At the foot of a luggage robot's console, a cover hides the legs and cables. It is made as two mirrored halves that meet at the middle plane; this is the right one. Datum: x from the middle plane, y backward from the console's front face, z up from the floor of the black plastic tray on which it stands.

- The tray has a rim 15 high. Its inside edge is at x = 240 and y = -10, its outside at x = 252 and y = -22.
- The console is 316 wide over both halves and 44 deep. Its front ends at z = 118 and must disappear into the cover. Its back panel, from y = 43 to 44, ends at z = 128.
- A 32 mm leg passes at x = 148, y = 40. It comes down from above and may stand 2 mm off.
- Cables rise through a 40 mm hole at x = 0, y = 27.
- M4 screws into the frame at x = 45 and 105, y = 21.
- The luggage deck begins at y = 71.
- Knocks from cases, wet cleaning.
- 30 a year.

The cover must blend a 504 mm wide base into a 316 mm console and stay hollow for the cables. Folded sheet would need many seams for that, and 30 a year won't pay for a mould. Sintered nylon powder gives the shape directly, and PA12 is tough enough for knocks from cases. The halves are glued, filled and painted.

A plinth stands on the tray's floor inside the rim. Above it the cover steps out over the rim with 0.5 mm to spare, so the weight rests on the floor and not on the rim. From there the sides slope in to a top 340 mm wide over both halves, at z = 126. The console's front dips 8 mm into it.

Walls and floor are about 3 mm, the plinth's walls 4 mm. The console's opening has 2 mm of room at the front and sides. It needs none behind, as the console's back panel ends 2 mm above the cover. The 38 mm holes for the leg, in top and floor, leave 3 mm all round. The floor also has half of the 40 mm cable hole and two 5.5 mm screw holes.

In wet cleaning, water that runs down the console enters by the gap round it. If the cable hole were flush with the floor, the water could follow the cables down to the electronics. So the hole has a collar 3 mm thick that stands 5 mm above the floor, and in it goes a slit plug of closed-cell foam round the cables, 42 mm wide and 12 thick. The plug stands 4 mm above the collar, so that drips run off it. The water then leaves by the leg's hole, into the drained socket below.

The model, in CadQuery:

```python
"""Right shoulder: the right half of the cover.

The axes point as in the brief, but the console's front face lies at y = -315 and the tray's floor at z = 360.
"""

import cadquery as cq

SEAM = 2
BAND_Z1 = 375
BAND_T = 3
TRAY_W = 480
TRAY_L = 650
DECK_Z = 357
SHOULDER_Z1, SHOULDER_BACK, SHOULDER_T = 486, -252, 3
SHOULDER_FOOT, SHOULDER_TOP = (504, -337, 30), (340, -321, 14)  # width, front, corner radius
SHOULDER_SCREWS = [(x, -294) for x in (-105, -45, 45, 105)]
HARNESS_Y = -288
HARNESS_D = 40
HARNESS_COLLAR = 5  # height above the floor; a slit foam plug closes it round the cables
LEG_HOLE = 38
HOOP_X = 148
HOOP_DEPTH = 40  # from the console's face to the middle of the tube
CONSOLE_W = 316
CONSOLE_Y = -315
HOOP_NEAR_Y = CONSOLE_Y + HOOP_DEPTH
BACK_DEPTH = HOOP_DEPTH + 3
CLEARANCE = {3: 3.4, 4: 4.5, 5: 5.5, 6: 6.6, 8: 9}


def shoulder_outline(z, width, front, radius, inset=0):
    outline = (
        cq.Sketch()
        .rect(width - 2 * inset, SHOULDER_BACK - front - 2 * inset)
        .vertices()
        .fillet(radius - inset)
        .reset()
    )
    return outline.moved(cq.Location(cq.Vector(0, (front + SHOULDER_BACK) / 2, z)))


t, floor, eave = SHOULDER_T, DECK_Z + BAND_T, BAND_Z1 + 0.5  # it seats on the tray's floor, clear of the rim
plinth = (TRAY_W - 12, 6 - TRAY_L / 2, SHOULDER_FOOT[2])  # stands inside the tray's rim

shoulder = (
    cq.Workplane("XY")
    .placeSketch(shoulder_outline(eave, *SHOULDER_FOOT), shoulder_outline(SHOULDER_Z1, *SHOULDER_TOP))
    .loft(ruled=True)
    .edges(">Z")
    .fillet(t)
)
shoulder = shoulder.union(
    cq.Workplane("XY").placeSketch(shoulder_outline(floor, *plinth)).extrude(eave - floor)
)

room = (
    cq.Workplane("XY")
    .placeSketch(
        shoulder_outline(eave + t, SHOULDER_FOOT[0] - 2 * t, *SHOULDER_FOOT[1:], inset=t + 0.5),
        shoulder_outline(SHOULDER_Z1 - t, SHOULDER_TOP[0] + t, *SHOULDER_TOP[1:], inset=t),
    )
    .loft(ruled=True)
)
plinth_room = (
    cq.Workplane("XY")
    .placeSketch(shoulder_outline(floor + t, *plinth, inset=t + 1))
    .extrude(eave - floor + 1)
)
shoulder = shoulder.cut(room).cut(plinth_room)

# opening for the console
opening = (
    cq.Workplane("XY", origin=(0, CONSOLE_Y - SEAM + (BACK_DEPTH + SEAM) / 2, SHOULDER_Z1))
    .rect(CONSOLE_W + 2 * SEAM, BACK_DEPTH + SEAM)
    .extrude(-4 * t)
)
leg_opening = (
    cq.Workplane("XY", origin=(HOOP_X, HOOP_NEAR_Y, SHOULDER_Z1))
    .circle(LEG_HOLE / 2)
    .extrude(-4 * t)
)
shoulder = shoulder.cut(opening).cut(leg_opening)

floor_holes = (
    cq.Workplane("XY", origin=(0, 0, floor))
    .pushPoints([(HOOP_X, HOOP_NEAR_Y)])
    .circle(LEG_HOLE / 2)
    .pushPoints([(0, HARNESS_Y)])
    .circle(HARNESS_D / 2)
    .pushPoints(SHOULDER_SCREWS)
    .circle(CLEARANCE[5] / 2)
    .extrude(t)
)
shoulder = shoulder.cut(floor_holes)

# collar that keeps water out of the cable hole
collar = (
    cq.Workplane("XY", origin=(0, HARNESS_Y, floor + t))
    .circle(HARNESS_D / 2 + t)
    .circle(HARNESS_D / 2)
    .extrude(HARNESS_COLLAR)
)
shoulder = shoulder.union(collar)

# two halves, glued and filled
right_half = cq.Workplane("XY", origin=(0, SHOULDER_BACK, floor - 10)).box(
    SHOULDER_FOOT[0], 400, 200, centered=(False, True, False)
)
result = shoulder.intersect(right_half)
```
